We need the seat for the gearbox of a small tracked carrier, 30 a year. Measure X forward from the drive axle and Y from the centre plane, in mm.

- Side plates: inner faces at Y ±166. A centre plate 8 thick supports from below, X -130 to 170.
- Gearbox foot: M12 bolts at X -90 and 58, Y ±30, with a little freedom for alignment.
- Chains pass vertically within X ±112, Y 117 to 166, both sides.
- Steering lever pins, 15.875 diameter: X 62, Y ±65.
- M8 guide screws: X 190, Y ±16.
- M6 lever rests: X 93.6, Y ±90. M6 spring anchors: X 162, Y ±136.

Stay between X -130 and 270. The gearbox reacts up to 1,094 N m about the Y axis. Mud and water get in.

Everything here bolts to or passes through one level plane, so a flat plate does the job: 8 mm S355, laser cut, welded in and powder coated. Threads and lever-pin holes are finished after welding, when distortion is over.

The torque acts on bolts 148 mm apart: 1,094 / 0.148 = 7.4 kN, or 3.7 kN a bolt. Each bolt stands 26 mm from the centre plate's face. A strip 60 mm wide then sees 96 N m, about 150 MPa.

The plate runs from X -130 to 230 and fills the width between the side plates. Notches 224 mm long leave the chains free. Foot holes are 14 mm, so the gearbox can be shifted into line before tightening. Four rounded windows, clear of all the holes, take out about 1.6 kg.

The model, in CadQuery:

```python
"""Gearbox shelf.

X runs forward from the middle axle, so the drive axle is at X 600; Y runs from the centre plane and Z up from the plate's underside.
"""

import math
import cadquery as cq


def grid(xs, ys):
    return [(x, y) for x in xs for y in ys]


SIDES = {1: "left", -1: "right"}
CLEAR = {3: 3.2, 4: 4.5, 5: 5.5, 6: 6.6, 8: 9, 10: 11, 12: 13.5, 16: 17}
WHEEL_PITCH = 600
SIDE_Y = 166
CLUTCH_X = WHEEL_PITCH
SHELF_T = 8
GEARBOX_TAPS = grid((-90, 58), (-30, 30))
CLUTCH_TRAVEL = 9
SLEEVE_BACK = 83
WEB_Y = 112
WEB_T = 5
LEVER_X = CLUTCH_X + 62
LEVER_Y = 65
LINK_Y = 16
FOLLOWER_D = 22
FOLLOWER_PLAY = 0.2
FOLLOWER_Y = SLEEVE_BACK - FOLLOWER_D / 2 - FOLLOWER_PLAY
LEVER_HALF, LEVER_REST = 17, 35  # a screw in the shelf stops the lever so far ahead of its pivot
RETURN_SHELF = (762, 136)
GUIDE_PIN_X = 790
RAIL_FRONT = 470
SHELF_FRONT, CHAIN_BAY, BAY_Y = 830, 112, WEB_Y + WEB_T


def plate(corners, thickness, holes=(), windows=()):
    """A flat piece with round holes (x, y, diameter) and windows (points, length, width, corner radius)."""
    piece = cq.Workplane("XY").polyline(corners).close().extrude(thickness)
    for x, y, d in holes:
        piece = piece.pushPoints([(x, y)]).circle(d / 2).cutBlind(thickness)
    for points, length, width, radius in windows:
        window = (
            cq.Workplane("XY")
            .pushPoints(points)
            .rect(length, width)
            .extrude(thickness)
            .edges("|Z")
            .fillet(radius)
        )
        piece = piece.cut(window)
    return piece


def lever_turn():
    """How far a lever turns to put its cone on."""
    reach, side = LEVER_X - CLUTCH_X, FOLLOWER_Y - LEVER_Y
    return math.asin((side + CLUTCH_TRAVEL + FOLLOWER_PLAY) / math.hypot(reach, side)) - math.atan2(side, reach)


def on_lever(x, y):
    """Where a point of the lever arm lies at rest; its edges are square to the machine when the cone is on."""
    turn = lever_turn()
    return x * math.cos(turn) - y * math.sin(turn), x * math.sin(turn) + y * math.cos(turn)


def lever_rest():
    x, y = on_lever(LEVER_REST, LEVER_HALF + 3.05)
    return LEVER_X + x, LEVER_Y + y


half = [
    (RAIL_FRONT, SIDE_Y),
    (CLUTCH_X - CHAIN_BAY, SIDE_Y),
    (CLUTCH_X - CHAIN_BAY, BAY_Y),
    (CLUTCH_X + CHAIN_BAY, BAY_Y),
    (CLUTCH_X + CHAIN_BAY, SIDE_Y),
    (SHELF_FRONT, SIDE_Y),
]
holes = [(CLUTCH_X + x, y, CLEAR[12] + 0.5) for x, y in GEARBOX_TAPS]
rest_x, rest_y = lever_rest()
for s in SIDES:
    holes += [
        (LEVER_X, s * LEVER_Y, 16),
        (RETURN_SHELF[0], s * RETURN_SHELF[1], 6),
        (rest_x, s * rest_y, 6),
        (GUIDE_PIN_X, s * LINK_Y, 8),
    ]
windows = [
    (grid((560,), (-75, 75)), 140, 48, 15),
    (grid((770,), (-75, 75)), 84, 80, 15),
]

result = plate(half + [(x, -y) for x, y in half[::-1]], SHELF_T, holes, windows)
```
